Please design the corner leg of a machine stand. It serves front left and, turned round, rear right: 80 a year.

Datum is the centre of its bottom face, with x toward the stand's middle and y toward the other leg on that side. The deck rests 670 mm up.

Rails butt against it, each with M8 threads in its end:
- Side beam, 45 × 180 mm, on the face y = 45: threads at x = 22.5, heights 512.5, 557.5 and 602.5.
- Shelf rail, 90 × 45 mm, same face: threads at x = ±22.5, height 61.
- Cross rail, 45 mm square, on the face x = 45: thread at y = 22.5, height 81.

A 90 mm square foot plate takes four M8 screws at x and y = ±22.5. Brackets and an air unit will be hung on the sides at heights set during assembly.

The machine weighs 400 kg; allow for it rocking onto two legs. Oil may drip on it.

Rocking onto two legs puts 400 × 9.81 / 2 = 2 kN on one. That is light for a 90 mm section, so the joints decide the design.

I use slotted 90 × 90 mm aluminium profile, sawn to 670 mm, drilled and tapped in a jig, and anodised. Its 10 mm slots take the hung items at any height, and its four cores already lie at ±22.5 mm, so they need only M8 threads 24 mm deep for the foot.

Each rail screw enters from the far side of the leg. A 14.5 mm hole lets a 14 mm button head through and stops 80 mm deep. The lips of the slot facing the rail stay whole, and the screw pulls on them through a steel plate slid into the slot.

The cross rail's hole passes 20 mm above those of the shelf rail, which leaves 5.5 mm of metal between them.

CAD program (CadQuery, mm):

```python
"""Left leg."""

import cadquery as cq

TAP_DRILL = {8: 6.8}
CELL, SLOT_OPEN, SLOT_WIDE, SLOT_LIP, SLOT_DEPTH, PROFILE_WALL = 45, 10, 20, 5, 12.5, 2.5  # 45 series profile, slot 10
LEG = 2 * CELL
LEG_BOTTOM, DECK_Z = 65, 735
BEAM_Z = DECK_Z - 2 * CELL
BEAM_CORES = (-1.5 * CELL, -0.5 * CELL, 0.5 * CELL)
SHELF_RAIL_Z, LOW_RAIL_Z = 126, 146
KEY_HOLE = 14.5
CORE_THREAD = 24
LENGTH = DECK_Z - LEG_BOTTOM


def slotted_profile(length):
    """A slotted profile of 2 x 2 cells, with an M8 core in each cell."""
    half, lip, deep, wide = SLOT_OPEN / 2, SLOT_LIP, SLOT_DEPTH, SLOT_WIDE / 2
    flank = [(half, 0), (half, lip), (wide, lip), (wide, lip + 3), (5.5, deep)]
    slot = cq.Workplane("XY").polyline(flank + [(-x, y) for x, y in reversed(flank)]).close().extrude(length)
    inside = LEG - 2 * PROFILE_WALL
    corner = LEG - 2 * 6.25

    profile = cq.Workplane("XY").rect(LEG, LEG).extrude(length).edges("|Z").fillet(3)
    for turn_by in (0, 90, 180, 270):
        for x in (-CELL / 2, CELL / 2):
            profile = profile.cut(slot.translate((x, -LEG / 2, 0)).rotate((0, 0, 0), (0, 0, 1), turn_by))
    return (
        profile
        .cut(cq.Workplane("XY").rarray(CELL, CELL, 2, 2).circle(TAP_DRILL[8] / 2).extrude(length))
        .cut(cq.Workplane("XY").rarray(corner, corner, 2, 2).rect(7.5, 7.5).extrude(length))
        .cut(cq.Workplane("XY").rect(SLOT_WIDE, inside).extrude(length))
        .cut(cq.Workplane("XY").rect(inside, SLOT_WIDE).extrude(length))
    )


# Where the side rails and the cross rail are bolted to the leg
side = [(CELL / 2, BEAM_Z + z - LEG_BOTTOM) for z in BEAM_CORES]
side += [(x, SHELF_RAIL_Z - LEG_BOTTOM) for x in (-CELL / 2, CELL / 2)]
cross = [(CELL / 2, LOW_RAIL_Z - LEG_BOTTOM)]

# A connector screw passes the profile, and its head bears on a steel plate behind the lips of the far slot.
key_depth = LEG - 2 * SLOT_LIP
side_holes = (
    cq.Workplane("XZ", origin=(0, -CELL, 0))
    .pushPoints(side)
    .circle(KEY_HOLE / 2)
    .extrude(-key_depth)
)
cross_holes = (
    cq.Workplane("YZ", origin=(-CELL, 0, 0))
    .pushPoints(cross)
    .circle(KEY_HOLE / 2)
    .extrude(key_depth)
)

# Threads for the foot screws, at their major diameter
foot_threads = cq.Workplane("XY").rarray(CELL, CELL, 2, 2).circle(8 / 2).extrude(CORE_THREAD)

result = slotted_profile(LENGTH).cut(side_holes).cut(cross_holes).cut(foot_threads)
```
